Two battery modules, each with 45 kg of cells, stand side by side in a cabinet on casters, and a beam across the floor plate over the front pair of casters, and another over the rear pair, must carry them 27.3 mm above that plate. Measured from the caster axis and the plate's top, caster nuts 11 mm across and 4 high stand 17.5 mm before and behind the axis, the caster plates below reach 25 mm each way, and the modules' feet lie against the front beam 28 mm ahead of the axis, held by M6 bolts 11.3 mm up at 40 and 200 mm either side of the cabinet's middle. The casters are 470 mm apart, the cabinet is 546 mm wide inside with its back 29 mm behind the rear axis, a 15 g shock loads each module's foot with 3.3 kN fore and aft, and 4,000 beams are needed a year.

The beam has to bridge the caster nuts, so it is a channel, open downward and welded to the floor plate. It is folded from 2.28 mm DC01, 56 mm wide and 27.3 high. Inside it measures 51.4 mm, and the nuts take up 35 + 11 = 46. Its walls stand just outside the 50 mm caster plates, so wheel loads pass almost straight up into them.

Bending is mild. If half the cells' weight, 440 N, stood at the middle of the 470 mm span, it would give 52 N·m. On about 880 mm³ for the channel alone that is 59 MPa.

Four 8.7 mm holes in one wall take M6 press nuts from inside. A forward shock then pulls the nuts onto the sheet, and a backward one presses the feet against the wall. Only the front beam uses these holes, but one part serves both places. At 536 mm long it leaves 5 mm at each end.

CAD program (FreeCAD, mm):

```python
"""Stiffener. Channel over a pair of casters; the modules stand on it and bolt to the front one."""

import FreeCAD as App
import Part
from FreeCAD import Vector

RIGHT, LEFT = -1, 1
SIDES = (RIGHT, LEFT)
THIN, WALL, MEDIUM, FLOOR, THICK = 1.52, 1.9, 2.28, 2.66, 3.04
BEND = {THIN: 2, WALL: 2, MEDIUM: 2.5, THICK: 3.5}
CLINCH = {3: (4.2, 6.3, 1.5), 4: (5.4, 7.9, 2), 6: (8.7, 11, 4)}  # shank, body, height
CLINCH_HOLE = {d: sizes[0] for d, sizes in CLINCH.items()}
CASTER_H = 75
FLOOR_Z = CASTER_H + FLOOR
STIFFENER_W, STIFFENER_L, STIFFENER_TOP = 56, 536, 105
MODULE_Y = 120
FOOT_BOLT_Z = 89
FOOT_BOLT_PITCH = 160


def rounded_bar(width, length, bottom, top, radius):
    """Bar along y, centred in x and y, with its two long top edges rounded."""
    bar = Part.makeBox(width, length, top - bottom, Vector(-width / 2, -length / 2, bottom))
    edges = [e for e in bar.Edges
             if e.BoundBox.YLength > length / 2 and e.CenterOfMass.z > top - 0.01]
    return bar.makeFillet(radius, edges)


def holes(shape, x, spots, d, reach=5):
    """Cuts round holes along x, to both sides of the given x."""
    cutters = [Part.makeCylinder(d / 2, 2 * reach, Vector(x - reach, y, z), Vector(1, 0, 0))
               for y, z in spots]
    return shape.cut(Part.makeCompound(cutters))


FOOT_BOLT_Y = [side * MODULE_Y + i * FOOT_BOLT_PITCH / 2 for side in SIDES for i in SIDES]

half, height = STIFFENER_W / 2, STIFFENER_TOP - FLOOR_Z
outside = rounded_bar(STIFFENER_W, STIFFENER_L, 0, height, BEND[MEDIUM] + MEDIUM)
# The inside runs out past the open bottom and ends
inside = rounded_bar(STIFFENER_W - 2 * MEDIUM, STIFFENER_L + 10, -5, height - MEDIUM, BEND[MEDIUM])
channel = outside.cut(inside)
channel = holes(channel, -half, [(y, FOOT_BOLT_Z - FLOOR_Z) for y in FOOT_BOLT_Y], CLINCH_HOLE[6])

result = channel
Part.show(result)
```
